Eight pipettor barrels must hang in a straight row at 9 mm pitch, so that their tips enter the wells of a 96-well plate. This part holds them under the head's deck.

Measure down from the deck's underside and along from the row's middle.

- Barrels: body 6.97 mm across; top flange 8.4 mm across and 3 mm thick, pressed against the deck. The fitted tips end 102 mm down.
- Deck: clearance holes for M3 screws 39.5 mm each way.
- Stripper: two 4 mm rods, 47 mm each way, slide 5 mm and need guiding. Their springs, 5.8 mm across, stand on this part at deck level. The stripper plate rests 48.5 mm down.
- Motor: hangs from the deck, its side 8.5 mm from the row's centreline.

Pressing tips on loads the deck. Stripping them pulls this part down with 8 x 7 N, plus 9 N from the springs. It is wiped with 70% ethanol. Make 150 a year.

Straight tips depend on how closely the barrels fit, so the eight bores are reamed to 7 mm and guide each barrel over 19 mm. The 0.03 mm of play then moves a tip's end, 80 mm below the block, by about 0.03 / 19 x (80 + 19 / 2) = 0.14 mm, as the barrel tilts about the middle of its bore.

The block is milled from aluminium 6061 and anodised, with all holes made from above in one setting to keep the pitch. It is 16 mm wide, which leaves 0.5 mm to the motor, 104 mm long and 22 mm high.

The flanges stand only 0.6 mm apart, too close for separate counterbores. They share one recess instead, 3 mm deep and 72.4 mm long, open at both sides. Flange tops and block then meet the deck together.

Solid ends beyond the recess take the M3 threads, 9 mm deep. Stripping loads each screw with about (56 + 9) / 2 = 33 N. Further out, 4.1 mm holes guide the stripper's rods over the full 22 mm, and the surface round them seats the springs.

The model, in CadQuery:

```python
"""Barrel block. Heights run up from the barrels' lower ends; the deck's underside is at z = 59."""

import cadquery as cq

PITCH = 9
ROWS = [(k - 3.5) * PITCH for k in range(8)]
BLOCK_Z = 37
BARREL_TOP = 59
HALF_L, STRIP_RODS, END_SCREWS = 52, [(0, -47), (0, 47)], [(0, -39.5), (0, 39.5)]

result = (
    cq.Workplane("XY", origin=(0, 0, BLOCK_Z))
    .rect(16, 2 * HALF_L)
    .extrude(BARREL_TOP - BLOCK_Z)
    .edges("|Z")
    .fillet(2)
    .faces(">Z")
    .workplane(origin=(0, 0, BARREL_TOP))
    .rect(20, 72.4)
    .cutBlind(-3)
    .pushPoints([(0, y) for y in ROWS])
    .hole(7)
    .pushPoints(STRIP_RODS)
    .hole(4.1)
    .pushPoints(END_SCREWS)
    .hole(3, 9)
)
```
